Design the lower half of a folding propeller's centre. It joins two hinged blades and their cap to the motor. Datum: the top face of the motor's bell, on its axis, z up; mm.

The bell is 23 across, with a central stub 4 across and 1.5 high, and M2 threads at y ±7.5. The blades' eyes, 8 across and 2.8 thick, turn on posts at x ±6.3; their undersides are at z 3.7. The posts belong to the cap above, are 3.5 across and end at z 2.8. Each has a core hole for a 1.7 thread-forming screw, put in from below before the propeller goes on the motor.

At 10,000 rpm each blade pulls outward with 75 N, shared between cap and hub. Thrust is 1.9 N and peak torque 40 mN m. Outdoor use, dry, up to 35 °C. Four to a drone, so 200,000 a year.

The blades' pull decides the material: glass-filled nylon, injection moulded. A socket 0.8 mm deep takes the end of each post, so the post is held at both ends instead of hanging from the cap. Half of 75 N on 3.7 × 0.8 mm is 13 MPa, which PA6-GF30 bears well.

A disc 22.4 mm across and 1.1 mm thick lies on the bell. Across it runs a bar 8.6 mm wide and 3.6 mm high, which ends 0.1 mm below the blades. Two bosses beside the bar take the M2 screws, their heads sunk to z 1.5. Peak torque puts only 40 N mm / 15 mm = 2.7 N on each.

The cap's screws are sunk 1.6 mm into the underside, so the hub sits flat on the bell. A 4.1 mm recess fits over the stub and centres the propeller.

CAD program (CadQuery, mm):

```python
"""Hub."""

import cadquery as cq
from math import radians, tan

GAP = 0.1
SMALL, LARGE = 1.7, 2.0                                  # screw sizes: SMALL for the cap's thread-forming screws, LARGE for the M2 screws
CLEAR = {SMALL: 1.9, LARGE: 2.2}
WELL = {SMALL: 3.6, LARGE: 4.2}                          # room for the head
HUB_SCREW_Y = 7.5
BLADE_PIVOT = 6.3
POST_D = 3.6
EYE_D = 8
HUB_D = 22.4
HUB_H = 3.6

SCREWS = [(0, -HUB_SCREW_Y), (0, HUB_SCREW_Y)]
PIVOTS = [(-BLADE_PIVOT, 0), (BLADE_PIVOT, 0)]
BOSS_H = HUB_H - 0.3 - 0.5

bar = cq.Sketch().rect(2 * BLADE_PIVOT + EYE_D, EYE_D + 0.6).vertices().fillet(EYE_D / 2)
arms = cq.Workplane("XY", origin=(0, 0, 0.5)).placeSketch(bar).extrude(HUB_H - 0.5, taper=2)
bosses = (
    cq.Workplane("XY", origin=(0, 0, 0.5))
    .pushPoints(SCREWS)
    .circle(6.2 / 2 + BOSS_H * tan(radians(2)))
    .extrude(BOSS_H, taper=2)
)

hub = cq.Workplane("XY").circle(HUB_D / 2).extrude(1.1).union(arms).union(bosses)

hub = (
    hub.copyWorkplane(cq.Workplane("XY", origin=(0, 0, HUB_H - 0.3)))
    .pushPoints(SCREWS)
    .cboreHole(CLEAR[LARGE], WELL[LARGE], HUB_H - 0.3 - 1.5)
)
hub = (
    hub.copyWorkplane(cq.Workplane("XY", origin=(0, 0, HUB_H)))
    .pushPoints(PIVOTS)
    .cboreHole(CLEAR[SMALL], POST_D + GAP, 0.8)
)
hub = hub.cut(cq.Workplane("XY").pushPoints(PIVOTS).circle(WELL[SMALL] / 2).extrude(1.6))
hub = hub.cut(cq.Workplane("XY").circle(4.1 / 2).extrude(2.2))       # centres it on the bell

result = hub
```
